In the right wing panel of a drone, the tube that joins wing to body ends beside the spar, not in it, and this part passes its load across. The tube's sleeve is 28 mm outside and runs along the span. Measured from the sleeve's axis and from the inboard face of a 6 mm plywood rib, the rear face of the 3 mm spar web lies about 41 mm forward at 15 mm inboard of the rib, swept back 11° toward the tip. Spar caps, 12 mm wide, leave about 40 mm of web height between them at the rib, from 14 mm below the sleeve's axis to 26 mm above it, and the skins close the space above and below. The sleeve pushes up or down with 750 N at 6 g. Quantity: 200 a year.

The load crosses 41 mm sideways, which makes 750 N x 41 mm = 31 N m. Depth resists that best, so the main member is a 6 mm plate that stands against the rib and fills the height between the skins. At the web, where it is about 40 mm deep, it sees around 20 MPa even without help from the rib it is glued to.

A ring 30 mm long and 2.9 mm thick surrounds the sleeve and spreads the push along it. At the other end a 3 mm pad lies on the web at the spar's 11° sweep. Its bond of about 1,200 mm² carries 0.6 MPa in shear. It cannot hold the 31 N m as well, which would peel it with about 4 MPa and bend the thin web. The plate's glue on the rib takes that, about 1,600 mm² at up to 1.5 MPa in shear, so this whole face must be glued. A level 4 mm rib ties ring and pad together, and the block is cut away round both caps.

The shape is all angles and bonded faces, with modest stress. Printed PA12 gives it directly, and its bore leaves 0.1 mm all round for glue.

The model, in build123d:

```python
"""Right spar block, in the aircraft's frame: x runs outboard from the centreline, y forward and z up.

The sleeve's axis lies at y = 205, z = 224, and the rib's inboard face at x = 468.
"""

import math
from bisect import bisect
from functools import cache
from build123d import *

JOINT = 280
SEAM = 2
TIP = 1400
HALF_SPAN = 1600
ROOT = JOINT + SEAM
BOND = 0.1
STRAIGHT = 800  # from here to the tip cap the panel is a straight taper
REFLEX = 0.9  # share of the chord at which the mean line dips under it
WING_ROWS = [
    (0, 612, -100, 231, 198, 114, 13),
    (70, 584, -91, 232, 198, 111, 13),
    (140, 531, -67, 234, 198, 104, 12),
    (210, 480, -35, 236, 199, 93, 10),
    (JOINT, 440, 0, 237, 200, 79, 9),
    (380, 401, 37, 237, 204, 59, 7),
    (480, 371, 57, 235, 209, 44, 6),
    (620, 330, 62, 229, 212, 31, 4),
    (STRAIGHT, 276, 40, 219, 211, 24, 3),
    (TIP, 96, -72, 184, 192, 15, 1),
    (1520, 55, -94, 177, 187, 12, 1),
    (1575, 14, -104, 175, 184, 8, 0),
    (HALF_SPAN, -30, -108, 177, 182, 4, 0),
]
SPANS, *COLUMNS = zip(*WING_ROWS)
PLY = 3
THICK_PLY = 6
BEAM_Y, BEAM_Z = 205, 224  # carry-through beam and joiners
SLEEVE_D = 28
SPAR_ROOT_Y, SPAR_TIP_Y, CAP_W, CAP_T = 282, 60, 12, 1.5
RIBS = {"Sleeve rib": (368, THICK_PLY), "Joiner rib": (471, THICK_PLY), "Inner rib": (630, PLY), "Elevon rib": (778, PLY), "Outer rib": (1150, PLY), "Tip rib": (1388, PLY)}  # x, thickness
SPAR_BLOCK_L = 30


@cache
def slopes(column):
    """Slopes of a spline through one column of the rows: level on the centreline, straight along the elevon."""
    gaps = [b - a for a, b in zip(SPANS, SPANS[1:])]
    rates = [(b - a) / gap for a, b, gap in zip(column, column[1:], gaps)]
    out, straight = [0, *rates[1:], 1.3 * rates[-1]], SPANS.index(STRAIGHT)
    out[straight + 1] = rates[straight]
    for k in [k for k in range(1, len(gaps)) if k - straight not in (0, 1)] * 30:
        out[k] = (gaps[k] * (3 * rates[k - 1] - out[k - 1]) + gaps[k - 1] * (3 * rates[k] - out[k + 1])) / (2 * (gaps[k - 1] + gaps[k]))
    return out


@cache
def station(x):
    """The row at any x."""
    k = min(bisect(SPANS, abs(x)), len(SPANS) - 1) - 1
    gap = SPANS[k + 1] - SPANS[k]
    t = (abs(x) - SPANS[k]) / gap
    return [c[k] + t * t * (3 - 2 * t) * (c[k + 1] - c[k]) + gap * t * (1 - t) * ((1 - t) * slopes(c)[k] - t * slopes(c)[k + 1]) for c in COLUMNS]


def half_thickness(s):
    """The NACA four-digit form at the share s of the chord, for a thickness of 1."""
    return 5 * (0.2969 * math.sqrt(s) - 0.126 * s - 0.3516 * s**2 + 0.2843 * s**3 - 0.1036 * s**4)


def foil(x, u):
    """A point of the skins' inner face; u is 0 at the leading edge, and 1 or -1 at the trailing edge above or below."""
    y0, y1, z0, z1, thick, camber = station(x)
    s = u * u
    mean = camber * 7 * s * (1 - s) * (1 - s / REFLEX)
    return y0 + (y1 - y0) * s, z0 + (z1 - z0) * s + mean + math.copysign(thick * half_thickness(s), u)


def skin_point(x, u, lift=0.0):
    """The same point, lifted outward square to the skin and kept in its section; the trailing edge is trimmed upright."""
    (y, z), (yu, zu), (yv, zv), (yx, zx) = foil(x, u), foil(x, min(u + 1e-5, 1)), foil(x, max(u - 1e-5, -1)), foil(x + 0.01, u)
    run = math.hypot(yu - yv, zu - zv)
    ny, nz = (zu - zv) / run, (yv - yu) / run
    lift *= math.hypot(1, ((yx - y) * ny + (zx - z) * nz) / 0.01)
    return x, y + lift * ny * (1 - u**6), z + lift * nz


def share(x, y, side, lift=0.0):
    """The u of the place above (side 1) or below (side -1) a point of the plan."""
    low, high = 0.0, 1.0
    for _ in range(26):
        mid = (low + high) / 2
        low, high = (mid, high) if skin_point(x, side * mid, lift)[1] > y else (low, mid)
    return side * low


def height(x, y, side, lift=0.0):
    return skin_point(x, share(x, y, side, lift), lift)[2]


def steps(first, last, count):
    return [first + (last - first) * k / count for k in range(count + 1)]


def stations(x0, x1):
    return steps(x0, x1, min(max(round(abs(x1 - x0) / 12), 6), 60))


def curve(points):
    return Edge.make_spline([Vector(p) for p in points], parameters=list(range(len(points))))


@cache
def wing_solid(x0, x1, lift, u1=1.0):
    """The whole section, out to a lift and back to u1."""
    return Solid.make_loft([section(x, lift, u1) for x in stations(x0, x1)])


def section(x, lift, u1=1.0):
    points = [skin_point(x, u, lift) for u in steps(-u1, u1, 48)]
    return Wire([curve(points), Edge.make_line(points[-1], points[0])])


def inside(places, side, lift=-BOND):
    """How far a square-cut edge over these places of the plan may reach toward a skin."""
    return side * min(side * height(x, y, side, lift) for x, y in places)


def spar_y(x):
    return SPAR_ROOT_Y + (SPAR_TIP_Y - SPAR_ROOT_Y) * (abs(x) - ROOT) / (TIP - ROOT)


def rib_at(x):
    return Location(Plane.YZ.offset(x))


SKY = 400
SPAR = Location(Plane((ROOT, SPAR_ROOT_Y, 0), x_dir=(TIP - ROOT, SPAR_TIP_Y - SPAR_ROOT_Y, 0), z_dir=(SPAR_TIP_Y - SPAR_ROOT_Y, ROOT - TIP, 0)))


def rod(d, z0, z1, x=0.0, y=0.0):
    return Solid.make_cylinder(d / 2, z1 - z0, Plane((x, y, z0)))


def block(x0, x1, y0, y1, z0, z1):
    return Solid.make_box(x1 - x0, y1 - y0, z1 - z0, Plane((x0, y0, z0)))


@cache
def make_right_spar_block():
    """Rings the sleeve where the joiner ends, and leads its 750 N at 6 g into the face of the spar's web."""
    rib = RIBS["Joiner rib"][0] - THICK_PLY / 2
    start, face = rib - SPAR_BLOCK_L, PLY / 2 + BOND
    low, high = (inside([(x, spar_y(x) - a) for x in (start, rib) for a in (0, CAP_W / 2)], side, -3 * BOND - CAP_T) for side in (-1, 1))
    with BuildPart() as tie:
        add([rib_at(0) * rod(SLEEVE_D + 6, start, rib, BEAM_Y, BEAM_Z), block(rib - THICK_PLY, rib, BEAM_Y - 20, SKY, 0, SKY)])
        add([block(start, rib, BEAM_Y, SKY, BEAM_Z - 2, BEAM_Z + 2), SPAR * block(0, SKY, 0, SKY, 0, face + 3) & block(start, rib, 0, SKY, low, high)])
        add(wing_solid(420, 490, -BOND), mode=Mode.INTERSECT)
        add([SPAR * block(0, SKY, *span, -SKY, aft) for span, aft in (((0, SKY), face), ((0, low), CAP_W / 2 + 0.3), ((high, SKY), CAP_W / 2 + 0.3))], mode=Mode.SUBTRACT)
        add(rib_at(0) * rod(SLEEVE_D + 2 * BOND, start, rib, BEAM_Y, BEAM_Z), mode=Mode.SUBTRACT)
    return tie.part


result = make_right_spar_block()
```
